- This is the backbone of a vacuum gripper frame. Two crossbars are clamped to its front, each set by hand up to 105 mm from the middle.
- Datum: the front face, at mid-length.
- Hub: a flat 40 mm disc 16 mm behind the datum, with four M5 threads on a 31.5 mm circle at 45 degrees. Its key, 12.95 mm wide and 1.5 mm high, runs along the spine. Screws are M5 x 12 with 8.5 mm heads and must go in from the front.
- Crossbar: two M5 screws on the centreline, 14 mm apart along the spine. They pull on a steel plate 30 mm wide, 26 mm long and 5 mm thick, offered up from behind.
- The crossbar's place must be readable to 5 mm or finer.
- Worst load: 29 N fore or aft at a crossbar 105 mm out.
- Overall length up to 280 mm. Light weight matters on the robot.
- 1,000 a year, from a machining shop that can afford a simple dedicated tool.

The crossbars need a flat front with a long slot, and the hub needs a seat 16 mm behind it. A channel with inturned lips gives both. Milling it from solid would turn about three quarters of the bar into chips, so it is extruded in 6061-T6, sawn to 248 mm, milled and anodised.

The lips stay only as four feet, 19 mm long, milled 13 mm apart to fit the key. Elsewhere the back is open for the clamp plates. Windows in the web, 9 mm wide, pass the 8.5 mm screw heads.

The slot is 5.1 mm wide and 229 mm long, so its ends stop a crossbar at 105 mm. It is cut last, because only a 9.5 mm bridge then joins the halves at each end.

Just outside the feet two legs of 3 x 8 mm carry the load: 29 N x 78 mm / 64 mm³ = 35 MPa. Ticks every 2 mm, longer every 10 mm, are engraved on one side.

CAD program (CadQuery, mm):

```python
"""Spine."""

from math import cos, radians
import cadquery as cq

BAR_MAX = 105
M5 = 5
M5_CLEAR = 5.2
BOLT_CIRCLE = 31.5
BOLT_OFFSET = BOLT_CIRCLE / 2 * cos(radians(45))
PROFILE_LENGTH = 248
SPINE_WIDTH, SPINE_DEPTH, SPINE_LEG, SPINE_WALL = 40, 16, 11.5, 3
SPINE_RADIUS, SPINE_CORNER = 4, 4
FOOT_FROM, FOOT_TO = 7.5, 26.5  # the screws hold the feet by friction, so the holes bear no shear
LIP_GAP, LIP_RADIUS, FOOT_GAP = 11.5, 0.5, 13  # as extruded, and as milled to fit the hub's key
POCKET_WIDTH = 9
WINDOW_TO, WINDOW_WIDTH, WINDOW_DEPTH = 27, 3.5, 3.5
WINDOW_CORNER = 1.5  # left by the cutter
TICK_PITCH, TICK_BOLD_EVERY, TICK_LAST = 2, 10, 106
TICK_FINE, TICK_BOLD = (5.5, 0.2), (6.5, 0.35)  # reach from the spine's face, depth of the vee
TICK_WRAP = 25  # degrees on round the spine's corner
CLAMP_PITCH, CLAMP_CLEAR = 14, 5.1  # the two screws fit closely in the bar's holes and the spine's slot, and so guide the bar
SPINE_SLOT = 2 * BAR_MAX + CLAMP_PITCH + M5


def spine_section():
    """The extruded section: a channel whose legs turn in as lips."""
    middle = cq.Workplane(origin=(0, 0, -SPINE_DEPTH / 2))
    outside = middle.box(PROFILE_LENGTH, SPINE_WIDTH, SPINE_DEPTH).edges("|X").fillet(SPINE_RADIUS)
    inside = (
        middle.box(PROFILE_LENGTH, SPINE_WIDTH - 2 * SPINE_WALL, SPINE_DEPTH - 2 * SPINE_WALL)
        .edges("|X")
        .fillet(SPINE_RADIUS - SPINE_WALL)
    )
    gap = cq.Workplane(origin=(0, 0, -SPINE_DEPTH)).box(PROFILE_LENGTH, LIP_GAP, SPINE_DEPTH)
    lip_edges = cq.selectors.BoxSelector(
        (-1, -LIP_GAP / 2 - 0.1, -SPINE_DEPTH - 0.1),
        (1, LIP_GAP / 2 + 0.1, -SPINE_DEPTH + SPINE_WALL + 0.1),
    )
    return outside.cut(inside).cut(gap).edges("|X").edges(lip_edges).fillet(LIP_RADIUS)


def ticks():
    """Each tick of the scale: place along the spine, reach, depth, and whether it runs on round the corner."""
    window_from = BOLT_OFFSET - POCKET_WIDTH / 2
    return [(x, *(TICK_FINE if x % TICK_BOLD_EVERY else TICK_BOLD), not window_from < abs(x) < WINDOW_TO) for x in range(-TICK_LAST, TICK_LAST + 1, TICK_PITCH)]


def tick_groove(reach, depth, wraps):
    """What the engraving point takes out of the spine's side wall at x = 0."""
    side, proud = -SPINE_WIDTH / 2, 0.1
    vee = (
        cq.Workplane(origin=(0, 0, -SPINE_RADIUS))
        .polyline([(0, side + depth), (-depth - proud, side - proud), (depth + proud, side - proud)])
        .close()
    )
    groove = vee.extrude(SPINE_RADIUS - reach, combine=False)
    vee = (
        cq.Workplane(origin=(0, 0, -SPINE_RADIUS))
        .polyline([(0, side + depth), (-depth - proud, side - proud), (depth + proud, side - proud)])
        .close()
    )
    if wraps:
        return groove.union(vee.revolve(TICK_WRAP, (0, side + SPINE_RADIUS, 0), (-1, side + SPINE_RADIUS, 0)))
    return groove.union(vee.extrude(SPINE_RADIUS))


side = SPINE_WIDTH / 2
grooves = [tick_groove(*form).solids().val().moved(cq.Location((x, 0, 0))) for x, *form in ticks()]

# The lips stay only as four feet; the legs' corners are rounded
legs = (
    cq.Workplane(origin=(0, 0, -SPINE_LEG))
    .box(PROFILE_LENGTH, 2 * SPINE_WIDTH, SPINE_LEG, centered=(True, True, False))
    .edges("|Y and <Z")
    .fillet(SPINE_CORNER)
)
feet = (
    cq.Workplane(origin=(0, 0, -SPINE_DEPTH))
    .rarray(FOOT_FROM + FOOT_TO, 1, 2, 1)
    .box(FOOT_TO - FOOT_FROM, 2 * SPINE_WIDTH, SPINE_DEPTH, centered=(True, True, False))
)
spine = spine_section().intersect(legs.union(feet))

# Way for the hub's key
spine = spine.cut(
    cq.Workplane(origin=(0, 0, -SPINE_DEPTH))
    .box(2 * FOOT_TO, FOOT_GAP, SPINE_DEPTH - SPINE_LEG, centered=(True, True, False))
)

# Slot for the crossbars' screws
spine = spine.cut(cq.Workplane().slot2D(SPINE_SLOT, CLAMP_CLEAR).extrude(-SPINE_WALL))

# Windows through which the feet are screwed down
pockets = (
    cq.Workplane()
    .rarray(2 * BOLT_OFFSET, 2 * BOLT_OFFSET + side, 2, 2)
    .slot2D(side + POCKET_WIDTH, POCKET_WIDTH, 90)
    .extrude(-WINDOW_DEPTH)
)
windows = (
    cq.Workplane()
    .rarray(BOLT_OFFSET + WINDOW_TO, SPINE_WIDTH, 2, 2)
    .box(WINDOW_TO - BOLT_OFFSET, 2 * WINDOW_WIDTH, 2 * WINDOW_DEPTH)
    .edges("|Z")
    .fillet(WINDOW_CORNER)
)
holes = cq.Workplane().polarArray(BOLT_CIRCLE / 2, 45, 360, 4).circle(M5_CLEAR / 2).extrude(-SPINE_DEPTH)
spine = spine.cut(pockets).cut(windows).cut(holes)

# The scale by which the crossbars are set
spine = spine.cut(cq.Compound.makeCompound(grooves))

result = spine
```
